Two paddle wheels drive and steer a 3.85 kg pool robot. Each is overhung from a hull wall. Datum: the drive's seat on that wall, distances outward along the shaft.
- Shaft: 6 mm, with a flat leaving 4.5 mm; free from 6.9 to 17.7 mm.
- Seal cap: face at 6.2 mm, two screw heads up to 8.0 mm, 14.5 mm from the axis.
- Room: radius 39 mm, out to 88.6 mm, where the stern box's flange stands.
- Waterline: 13 mm below the axis.
- 220 rpm both ways; 0.10 N·m rated, 0.29 N·m stalled.
- Must come off for service.
- Chlorine, salt and sun.
- 40,000 a year.

With the axis 13 mm above the water, a wheel 71 mm across dips 22.5 mm. I give it eight blades, 68 mm wide.

Glass-filled polypropylene resists pool water and is stiff enough. The sun embrittles the plain grade, so it must be a UV-stabilised one. A stalled drive puts 8.2 N on a blade's tip (0.29 N·m over 35.5 mm). The hub is only 32 mm long, since the shaft enters by just 10.8 mm, so the blades run on freely past it round a 33 mm eye. If all the force acts at the far corner, the blade sees about 11 MPa where it leaves the hub.

The mould draws along the axis, and the blades taper from 3.5 to 2.3 mm that way. They start 8.9 mm from the seat, 0.9 mm clear of the screw heads; only a 12 mm collar reaches nearer. The set screw's 3.2 mm hole lies across the draw, and is drilled afterwards between two blades.

An M3 set screw bears on the shaft's flat. Its thread is a lock nut in a pocket of the hub, so the plastic holds no thread. With the screw loosened, the wheel slides 10.8 mm off the shaft; its far end then stands at 87.7 mm, 0.9 mm short of the stern box's flange, and the wheel drops out.

The part in CadQuery (millimetres):

```python
"""Stern wheel. z runs along the shaft toward the hull, against the brief's distances; z = 0 is where the blades start, 8.9 mm from the seat.
SHAFT_TIP counts from the seat, WHEEL_END and SEAT_Y from the robot's middle."""

import math
import cadquery as cq

DRAFT, LEAST_DRAFT = 0.6, 0.52  # degrees, on ribs and bosses
BLADES = 8
WHEEL_D = 71
WHEEL_W = 68
WHEEL_END = 129.3
WHEEL_HUB_D, WHEEL_HUB_L, WHEEL_EYE_D, WHEEL_BLADE = 12, 32, 33, 3.5
WHEEL_COLLAR, WHEEL_SET_Z, WHEEL_NUT_R = 2, 3.6, 8.3
NUT_AF, NUT_H = 5.5, 4  # ISO 10511 M3
SEAT_Y = 138.2
SHAFT_D = 6
SHAFT_FLAT = 4.5
SHAFT_TIP = -17.7
rise = lambda degrees: math.tan(math.radians(degrees))


def drafted(x0, x1, y0, y1, z0, z1, degrees=DRAFT):
    """A block with the given plan at z0, narrowing toward z1 by the draft."""
    return (
        cq.Workplane("XY", origin=((x0 + x1) / 2, (y0 + y1) / 2, z0))
        .rect(x1 - x0, y1 - y0)
        .extrude(z1 - z0, taper=degrees)
    )


def post(d, z0, z1, degrees=-DRAFT):
    """A round boss or hole, d across at z0 and widening toward z1; a positive draft narrows it."""
    height = abs(z1 - z0)
    return cq.Workplane(
        obj=cq.Solid.makeCone(
            d / 2, d / 2 - height * rise(degrees), height, cq.Vector(0, 0, z0), cq.Vector(0, 0, z1 - z0)
        )
    )


def flatted_bore(z0, depth):
    """Takes the output shaft, whose flat faces +y; it tapers to the shaft's size from the mouth at z0, which has a lead-in."""
    play = depth * rise(DRAFT)
    return (
        post(SHAFT_D + 2 * play, z0, z0 - depth, DRAFT)
        .intersect(drafted(-SHAFT_D, SHAFT_D, -SHAFT_D, SHAFT_FLAT - SHAFT_D / 2 + play, z0, z0 - depth))
        .union(post(SHAFT_D + 1, z0, z0 - 0.5, 45))
    )


def set_screw_hole():
    return cq.Workplane("XZ", origin=(0, 1, -WHEEL_SET_Z)).circle(1.6).extrude(-(WHEEL_D / 2 + 5))


tip, eye, fall = WHEEL_D / 2, WHEEL_EYE_D / 2, WHEEL_W * rise(LEAST_DRAFT)
blade = (
    cq.Workplane("XZ")
    .polyline([
        (WHEEL_HUB_D / 2 - 1.5, 0),
        (tip + fall / 2, 0),
        (tip - fall / 2, -WHEEL_W),
        (eye + fall / 2, -WHEEL_W),
        (eye, -WHEEL_HUB_L),
        (WHEEL_HUB_D / 2 - 1.5, -WHEEL_HUB_L),
    ])
    .close()
    .extrude(WHEEL_BLADE, both=True)
    .edges("|Y").filter(lambda e: e.Center().x > tip - 1).fillet(3)
    .edges("|Y").filter(lambda e: abs(e.Center().x - eye) < 1).fillet(1.5)
    .intersect(drafted(0, WHEEL_D, -WHEEL_BLADE / 2, WHEEL_BLADE / 2, 0, -WHEEL_W, LEAST_DRAFT))
)

part = post(WHEEL_HUB_D, 0, -WHEEL_HUB_L, DRAFT).union(post(WHEEL_HUB_D, 0, WHEEL_COLLAR, 2))
for i in range(BLADES):
    part = part.union(blade.rotate((0, 0, 0), (0, 0, 1), (i + 0.5) * 360 / BLADES))

# a lug with a pocket for the set screw's lock nut
floor = -WHEEL_SET_Z - NUT_AF * 0.59
part = part.union(drafted(-NUT_AF / 2 - 2, NUT_AF / 2 + 2, 0, WHEEL_NUT_R + 3, 0, floor - 1.8))
mouth = WHEEL_COLLAR + 1
grown = (mouth - floor) * rise(DRAFT)  # the pocket has the nut's size at its floor
part = part.cut(
    drafted(
        -NUT_AF / 2 - 0.05 - grown,
        NUT_AF / 2 + 0.05 + grown,
        WHEEL_NUT_R - NUT_H - 0.1 - grown,
        WHEEL_NUT_R + grown,
        mouth,
        floor,
    )
)

depth = WHEEL_END + WHEEL_COLLAR - SEAT_Y - SHAFT_TIP
result = (
    part.cut(flatted_bore(WHEEL_COLLAR, depth))
    .cut(post(WHEEL_HUB_D - 5.5, WHEEL_COLLAR - depth - 2, -WHEEL_HUB_L - 1))
    .cut(set_screw_hole())
)
```
